A spraying drone's electronics sit in a flat bay under a canopy. Each round arm leaves the bay through an arched opening, and this part keeps spray mist and dust from getting in round the arm.

Measured from the arm's axis and from the outer face of the clamp that holds it:
- The arm is a 40 mm tube.
- The bay's floor is 25 mm below the axis. Its roof plate is 25 mm above and reaches 6 mm past the clamp.
- The canopy's rubber seal has its back 14.4 mm from the clamp at the floor and 11.8 mm at the top.
- The opening in that seal is 50 mm wide, with a round crown centred 3 mm below the axis, and is open down to the floor.
- The clamp is 59 mm wide and reaches from the floor to the roof plate.
- A 2 mm foam gasket for the canopy's rim lies on the floor, from 15 mm outside the clamp outward.
- It goes on over the tube's free end and carries no load.
- It sees 0 to 40 °C and splashes of crop chemicals.
- 1,200 are needed a year.

The gap is uneven and its neighbours scatter, so the part should be soft and a little too big everywhere. I use closed-cell foam, which doesn't soak up spray, cut by laser from 18 mm sheet; 1,200 a year need no cutting die.

At 18 mm thick it is squeezed by 3.6 mm at the floor and 6.2 mm at the crown, between clamp and seal. The outline is an arch 56 mm wide and 52 mm high. Its crown has a 28 mm radius about the same centre as the opening, so it overlaps the seal's edge by 3 mm. Its flat foot ends 27 mm below the axis, so the floor squeezes it by 2 mm, and its crown reaches the roof plate.

The floor sets both the thickness and the foot's depth. Foam sheet this thick can come 1 mm thin. With 15 mm sheet, that would turn a squeeze of 0.6 mm at the floor into a 0.4 mm gap; with 18 mm sheet, 2.6 mm of squeeze is left. A foot that ended level with the floor would only touch it at the corners, with no squeeze. In the opening, the foot's last 3 mm lie on the rim's gasket.

The canopy is lowered over the arms. Beside the opening, the collar's edges stand 3.6 mm past the seal's back, where the rim would pinch them on its gasket. The crown stands 6.2 mm past it, where the seal would land on top of the foam. The fitter therefore presses edges and crown in behind the seal as the canopy comes down.

The 38 mm bore is 2 mm smaller than the tube. That grip holds the collar in place with no glue.

CAD program (CadQuery, mm):

```python
"""Arm foam, lying flat: y is up, and z runs outward along the arm's axis from the clamp's face."""

import cadquery as cq

PLATE_Z = 25  # the plates' inner faces, above and below the arm plane
ARM_D = 40
NOTCH_Z = -3
FOAM_R, FOAM_T, FOAM_BORE = PLATE_Z - NOTCH_Z, 18, ARM_D - 2  # a collar that grips the tube, and closes the notch between the outer clamp and the seal
FOOT_SQUEEZE = 2  # the foot is this much too deep, so that the floor squeezes it

foam = (
    cq.Workplane("XY")
    .moveTo(-FOAM_R, NOTCH_Z)
    .lineTo(-FOAM_R, -PLATE_Z - FOOT_SQUEEZE)
    .lineTo(FOAM_R, -PLATE_Z - FOOT_SQUEEZE)
    .lineTo(FOAM_R, NOTCH_Z)
    .threePointArc((0, NOTCH_Z + FOAM_R), (-FOAM_R, NOTCH_Z))
    .close()
    .moveTo(0, 0)
    .circle(FOAM_BORE / 2)
    .extrude(FOAM_T)
)

result = foam
```
